Background: a jack of 9.3 kg hangs from a swinging handle with one pivot on each side. This part is the pivot.

- It is fixed to the outside of a cylindrical oil tank of 2 mm mild steel, 106 mm across. The tank must stay tight.
- The handle's leg is 2.5 mm thick with a 6.3 mm hole. Its inner face runs 2.2 mm from the tank, and it must swing freely through about 280 degrees.
- The handle must not come off in service.
- Load: 46 N straight across the pivot, several times that when the jack is snatched up.
- Mud and rain; never oiled.
- Quantity: 100,000 a year, two to a jack.

A hole through the tank would be a leak, so the stud is welded on by its flat foot. That foot is a collar, 10 mm across and 2 mm high. Its outer face is the shoulder that keeps the leg off the tank.

The journal is 6 mm thick and 2.9 mm long, 0.4 mm more than the leg. Before welding, the tail is upset over the handle into a domed head of 8.5 mm, which overlaps the 6.3 mm hole by 1.1 mm all round. Riveting must leave that 0.4 mm free, so that the leg is not pinched.

Cold heading suits 100,000 plain round pieces with no undercut, and C10C is soft enough to upset and easy to weld. The load is trivial for a 6 mm journal: even 500 N is only 18 MPa in shear.

CAD program (CadQuery, mm):

```python
"""Handle stud. The collar is welded to the shell; the dome is upset over the handle."""

import math

import cadquery as cq

HANDLE_T = 2.5
STUD_D = 6
STUD_COLLAR = 10
STUD_GAP = 2
STUD_HEAD = 8.5
STUD_DOME = 2
STUD_GRIP = STUD_GAP + HANDLE_T + 0.4

# Spherical dome: radius from its width and height, and a point halfway along its arc
dome_r = ((STUD_HEAD / 2) ** 2 + STUD_DOME**2) / (2 * STUD_DOME)
half_angle = math.asin(STUD_HEAD / 2 / dome_r) / 2
dome_mid = (
    dome_r * math.sin(half_angle),
    STUD_GRIP + STUD_DOME - dome_r * (1 - math.cos(half_angle)),
)

result = (
    cq.Workplane("XZ")
    .lineTo(STUD_COLLAR / 2, 0)
    .lineTo(STUD_COLLAR / 2, STUD_GAP)
    .lineTo(STUD_D / 2, STUD_GAP)
    .lineTo(STUD_D / 2, STUD_GRIP)
    .lineTo(STUD_HEAD / 2, STUD_GRIP)
    .threePointArc(dome_mid, (0, STUD_GRIP + STUD_DOME))
    .close()
    .revolve(360, (0, 0, 0), (0, 1, 0))
)
```
